The air duct of a mite spreader takes a stream from a blower behind a 40 mm square post and sends it out left and right in front of the post; this part is the duct's underside. From the post's centre and the duct's mid-height, the blower's opening spans ±114 mm and reaches 46 mm down, in a plate with M6 studs at ±132 and 65 down; the part's rear face there lies 18.4 mm behind the centre. The outlets are at ±280, centred 144 in front, between walls 80.2 mm apart whose lower edges are 18.5 down. Cheeks close the sides at ±122, each with a 3 mm rivet at ±111. A guard on the duct may take 100 N along the rail, 409 mm out and 238 below mid-height.

The stream must narrow from a 92 mm high opening to a flat duct, so the sheet runs level, then slopes 34 degrees down toward the blower, then turns into an upright flange. Two folds in 2.5 mm 5052 do this on an ordinary brake, and the alloy welds to the walls.

In plan the sheet is a wide Y. Its front edge follows the walls and has a cusp in the middle, where the stream divides. A slot 41 mm wide lets the post through the slope and flange.

The knock twists the duct with 100 × 0.409 = 41 N m. Over studs 264 mm apart that is 155 N, shared with the roof's flange. The 238 mm drop adds 24 N m, or 183 N across the two flanges. The stud holes are 8 mm for M6, because the plate is welded to the post and its studs may stray. The slope has a 3.1 mm hole at each side for the cheek's rivet.

The model, in OpenSCAD:

```openscad
// Duct floor.

$fn = 96;
eps = 0.01;

WASHER_T = 1.6;  // M6 and M8
CARRIER = 40;
HOPPER_Y = -144;
CHUTE_WIDE = 80;
SKIN = 2.5;  // its flanges bear 100 N at the tip of a guard tube
SKIN_BEND = 2.5;
DUCT_HALF = 21;
OUTLET_X = 280;
VANE_X = 321;
WALL_OFF = CHUTE_WIDE / 2 + 0.1 + SKIN / 2;
FRONT_WALL = [[SKIN / 2, -88], [19, -138], [56, -171], [105, HOPPER_Y - WALL_OFF], [OUTLET_X, HOPPER_Y - WALL_OFF]];
NOZZLE_X = 122;
NOZZLE_Y = -23;
NOZZLE_Z = 47;
REAR_WALL = [[NOZZLE_X - SKIN, NOZZLE_Y - 2], [NOZZLE_X - SKIN, -44], [140, -80], [185, HOPPER_Y + WALL_OFF], [VANE_X, HOPPER_Y + WALL_OFF]];
FLANGE_X = 142;
FLANGE_Z = 76;
FLANGE_HOLE = 8;  // wide holes take up what the welded carrier strays
CHEEK_RIVET_X = 111;
DUCT_STUDS = [264, 130];
FLANGE_Y = CARRIER / 2 - WASHER_T - SKIN / 2;
NOZZLE_PATH = [[HOPPER_Y - 50, DUCT_HALF - SKIN / 2], [NOZZLE_Y, DUCT_HALF - SKIN / 2], [FLANGE_Y, NOZZLE_Z], [FLANGE_Y, FLANGE_Z]];
NOZZLE_WAY = NOZZLE_PATH[2] - NOZZLE_PATH[1];
NOZZLE_MID = (NOZZLE_PATH[2] + NOZZLE_PATH[1]) / 2;

function unit(v) = v / norm(v);

// The path moved to its left, with mitred corners.
function beside(path, distance) =
    let (last = len(path) - 1,
         normals = [for (i = [0 : last - 1]) unit([path[i].y - path[i + 1].y, path[i + 1].x - path[i].x])])
    [for (i = [0 : last])
        let (m = normals[max(i - 1, 0)], n = normals[min(i, last - 1)])
        path[i] + (m + n) * (distance / (1 + m * n))];

// The arc that rounds the corner b between a and c.
function bend(a, b, c, radius, steps = 16) =
    let (v = unit(b - a), w = unit(c - b),
         turn = atan2(cross(v, w), v * w),
         r = sign(turn) * radius,
         centre = b - v * radius * tan(abs(turn) / 2) + r * [-v.y, v.x])
    [for (i = [0 : steps])
        let (heading = atan2(v.y, v.x) + turn * i / steps)
        centre + r * [sin(heading), -cos(heading)]];

// The section of a sheet that is bent along this middle line.
module folded(path, thickness, radius) {
    last = len(path) - 1;
    middle = [
        path[0],
        for (i = [1 : last - 1]) each bend(path[i - 1], path[i], path[i + 1], radius + thickness / 2),
        path[last]
    ];
    left = beside(middle, thickness / 2);
    right = beside(middle, -thickness / 2);
    polygon([each left, for (i = [len(right) - 1 : -1 : 0]) right[i]]);
}

module block(x0, x1, y0, y1, z0, z1) {
    translate([min(x0, x1), min(y0, y1), min(z0, z1)])
        cube([abs(x1 - x0), abs(y1 - y0), abs(z1 - z0)]);
}

end = OUTLET_X;
up = -1;
nozzle_tilt = up * atan2(NOZZLE_WAY.y, NOZZLE_WAY.x);

front = beside(FRONT_WALL, -SKIN / 2);
rear = beside(REAR_WALL, SKIN / 2);
slope_x = NOZZLE_X - SKIN_BEND - 0.5;
half = [
    [0, front[0].y], front[1], front[2], front[3], [end, front[4].y],
    [end, rear[4].y], rear[3], rear[2], rear[1],
    [NOZZLE_X, rear[0].y - 2], [slope_x, rear[0].y - 2], [slope_x, CARRIER], [0, CARRIER]
];

module plate() {
    difference() {
        union() {
            intersection() {
                rotate([90, 0, 90])
                    linear_extrude(2 * (end + 1), center = true)
                        folded([for (p = NOZZLE_PATH) [p.x, up * p.y]], SKIN, SKIN_BEND);
                linear_extrude(2 * (FLANGE_Z + 1), center = true)
                    polygon([each half, for (i = [len(half) - 2 : -1 : 1]) [-half[i].x, half[i].y]]);
            }
            block(-FLANGE_X, FLANGE_X, FLANGE_Y - SKIN / 2, FLANGE_Y + SKIN / 2, up * (NOZZLE_Z + 4), up * FLANGE_Z);
        }

        // the opening between the two flanges
        translate([0, NOZZLE_Y, up * NOZZLE_PATH[1].y])
            rotate([nozzle_tilt - 90, 0, 0])
                translate([-(CARRIER + 1) / 2, -FLANGE_Z, 2])
                    cube([CARRIER + 1, 2 * FLANGE_Z, 2 * FLANGE_Z]);

        for (s = [-1, 1]) {
            translate([s * DUCT_STUDS[0] / 2, FLANGE_Y, up * DUCT_STUDS[1] / 2])
                rotate([90, 0, 0])
                    cylinder(d = FLANGE_HOLE, h = 2 * SKIN, center = true);
            translate([s * CHEEK_RIVET_X, NOZZLE_MID.x, up * NOZZLE_MID.y])
                rotate([nozzle_tilt, 0, 0])
                    cylinder(d = 3.1, h = 2 * SKIN, center = true);
        }
    }
}

plate();
```
